The last gear of the crane's hoist needs designing. It turns the drum's shaft at 41 rpm with 1.2 kN m, and 1.8 kN m at starts.

Its pinion has 19 straight teeth of module 4, pressure angle 20°, and lies 176 from the drum's shaft. Axially, counting from the housing's joint, the pinion's teeth run from 0 to 50. The shaft's seat is 60.04 in diameter; it starts at a collar at 2 and ends at a bearing at 55. It has a round-ended key, 18 × 11 × 40. The housing's wall is 148 from the shaft's centre. The gear runs in oil, and no tooth grinding is available. One per hoist, twelve a year.

Centre distance and pinion settle the count: 2 × 176/4 − 19 = 69 teeth. The tip diameter is 284, which leaves 6 to the housing.

The pitch radius is 138, so rated torque makes 8.7 kN at the teeth. On a face 46 wide that bends them at about 110 MPa. I use 16MnCr5, hobbed and case-hardened for wear. The teeth aren't ground afterwards, so they are cut 0.2 thin to leave room for distortion.

The face runs from 2 to 48, inside the pinion's 50, so small axial errors cost no contact.

The bore is ground to 60.0. The 0.04 of interference alone carries about 1.8 kN m at a friction of 0.12, which leaves the short key as a second path. The body is a plain disc, the quickest shape to turn.

CAD program (CadQuery, mm):

```python
"""Output wheel."""

from math import acos, atan2, cos, degrees, hypot, pi, radians, sin, sqrt, tan
import cadquery as cq

module, teeth = 4, 69
z0, z1 = 2, 48
bore = 60
key_width, key_height, key_depth = 18, 11, 7  # DIN 6885: width, height, depth in the shaft
BACKLASH = 0.1  # of the module; it leaves room for what the quench distorts

tip_d = module * (teeth + 2)
keyway_top = bore / 2 + key_height - key_depth + 0.3


def polar(r, angle, centre=(0, 0)):
    return (centre[0] + r * cos(radians(angle)), centre[1] + r * sin(radians(angle)))


def tooth_gaps(module, teeth):
    """The gaps between 20 degree involute teeth, with a tooth on +x."""
    pitch = module * teeth / 2
    base, root, tip = pitch * cos(radians(20)), pitch - 1.25 * module, pitch + 1.2 * module
    fillet = 0.35 * module

    def half_gap(r):
        roll = acos(base / r)
        return degrees((pi + BACKLASH) * module / (4 * pitch) + tan(roll) - roll - tan(radians(20)) + radians(20))

    # The centre of the root fillet lies on the flank's involute, turned by fillet / base
    centre_x = polar(root, half_gap(root))[0] + fillet
    centre_r = centre_x
    for _ in range(6):
        centre_angle = half_gap(centre_r) - degrees(fillet / base)
        centre_r = centre_x / cos(radians(centre_angle))
    centre = polar(centre_r, centre_angle)

    foot = hypot(base, sqrt(centre_r**2 - base**2) - fillet)  # where the fillet meets the flank
    radii = [foot + (tip - foot) * (k / 5) ** 1.5 for k in range(6)]
    upper = [polar(r, half_gap(r)) for r in radii]
    lower = [(x, -y) for x, y in upper]

    end = degrees(atan2(upper[0][1] - centre[1], upper[0][0] - centre[0]))
    start = polar(fillet, 180, centre)
    middle = polar(fillet, (180 + end) / 2, centre)

    gap = (
        cq.Workplane("XY", origin=(0, 0, z0))
        .moveTo(*start)
        .threePointArc(middle, upper[0])
        .spline(upper[1:], includeCurrent=True)
        .lineTo(*lower[-1])
        .spline(lower[-2::-1], includeCurrent=True)
        .threePointArc((middle[0], -middle[1]), (start[0], -start[1]))
        .close()
        .extrude(z1 - z0)
        .val()
    )
    return (
        cq.Workplane("XY")
        .polarArray(0, 180 / teeth, 360, teeth)
        .eachpoint(lambda loc: gap.moved(loc))
    )


keyway = (
    cq.Workplane("XY", origin=(0, 0, z0))
    .box(keyway_top, key_width, z1 - z0, centered=(False, True, False))
)

gear = (
    cq.Workplane("XY", origin=(0, 0, z0))
    .circle(tip_d / 2)
    .circle(bore / 2)
    .extrude(z1 - z0)
    .edges("%CIRCLE")
    .edges(cq.selectors.RadiusNthSelector(0))
    .chamfer(0.5)
    .cut(tooth_gaps(module, teeth))
    .cut(keyway)
)

result = gear
```
